In front of a gramophone's thin foil diaphragm sits a guard that keeps fingers off but lets air move. It is held at its edge in a ring: a recess 53 mm across with a shoulder, open to 47.6 mm, against which a rubber gasket presses it from behind. Heights run forward from that shoulder; the ring's front face is at 6.45. A 1.6 mm bar runs from the diaphragm's centre straight outward at height 3.45. From 20 mm radius on, it is held in a 4 mm stem that leaves through a 5 mm notch in the ring. Bar and stem rock a few tenths of a millimetre and are put in from the front, after the guard is in place, as is an M1.6 nut 3.2 mm across flats on the centre. It sees finger pressure only, and adds to the needle's load, so it should be light. 400 a year.

Light and formable suggests aluminium: 5052-H32 sheet, 0.5 mm, pressed from a laser-cut disc, then pierced and polished.

The flat edge is 52.6 mm across and drops into the recess with 0.2 mm of room all round. The wall rises inside the ring's opening to a shallow dome whose top is 9.5 mm forward of the shoulder, about 3 mm proud of the ring. The bends have inside radii of 1.25 mm and more, 2.5 times the sheet. The lower bend starts at 47.0 mm across, inside the ring's 47.6 mm opening, and stays clear of the shoulder's inner edge even when the guard sits 0.2 mm off centre. With the foot of the wall 0.8 mm further out in radius, the bend would start at 48.4 mm, meet that edge and hold the flat 0.06 mm off.

A 5 mm slot runs from the centre out through the wall, so the bar and its stem can be laid in from the front and then rock with 0.5 mm each side of the stem. It ends 1.8 mm inside the edge, which leaves the clamped rim a closed ring. An 8 mm hole at the centre gives access to the nut.

Nine 5 mm sound holes stand at 14 mm radius, 36 degrees apart; the slot takes the tenth place.

CAD program (CadQuery, mm):

```python
"""Soundbox cover. z = 0 is the back of its flat edge, 0.5 mm behind the ring's shoulder; +z is forward."""

from math import cos, radians, sin
import cadquery as cq


def polar(r, angle):
    return r * cos(radians(angle)), r * sin(radians(angle))


BOX_BORE = 23.8
BOX_SEAT = 26.5
COVER_T = 0.5
NOTCH_W = 5


def outline(points):
    """A sketch through points (x, y) or (x, y, corner radius)."""
    corners = [p[:2] for p in points]
    sketch = cq.Sketch().polygon(corners + corners[:1])
    for x, y, r in (p for p in points if len(p) == 3):
        sketch = sketch.reset().vertices(cq.selectors.NearestToPointSelector((x, y, 0))).fillet(r)
    return sketch.reset()


def strip(points, thickness):
    """The side view of a bent strip whose middle runs through points (x, y[, bend radius])."""
    path = [cq.Vector(*p[:2]) for p in points]
    ways = [(b - a).normalized() for a, b in zip(path, path[1:])]
    sides = {1: [], -1: []}
    for p, at, before, after in zip(points, path, [ways[0], *ways], [*ways, ways[-1]]):
        across = cq.Vector(0, 0, 1).cross(before + after) * (thickness / 2 / (1 + before.dot(after)))
        inner = 1 if before.cross(after).z > 0 else -1
        for side, row in sides.items():
            q = at + across * side
            row.append((q.x, q.y, *(r - side * inner * thickness / 2 for r in p[2:])))
    return outline(sides[-1] + sides[1][::-1])


# the lower bend starts inside the ring's opening, so the flat seats on the shoulder
COVER_EDGE = [(BOX_SEAT - 0.2, 0), (BOX_BORE - 1.5, 0, 1.5), (BOX_BORE - 3, 7, 2), (12, 9.5, 45), (0, 9.5)]
COVER_HOLES, COVER_HOLE_D = [polar(14, -90 + 36 * k) for k in range(1, 10)], 5


def dished(edge, thickness):
    """A round pressing whose underside follows edge."""
    profile = strip([(r, z + thickness / 2, *rest) for r, z, *rest in edge], thickness)
    return cq.Workplane("XZ").placeSketch(profile).revolve(360, (0, 0, 0), (0, 1, 0))


# sound holes, and the slot for the needle bar
openings = (
    cq.Workplane("XY")
    .pushPoints(COVER_HOLES)
    .circle(COVER_HOLE_D / 2)
    .extrude(20)
    .moveTo(0, 0)
    .circle(4)
    .extrude(20)
    .moveTo(0, -11)
    .slot2D(2 * 11 + NOTCH_W, NOTCH_W, 90)
    .extrude(20)
)

result = dished(COVER_EDGE, COVER_T).cut(openings)
```
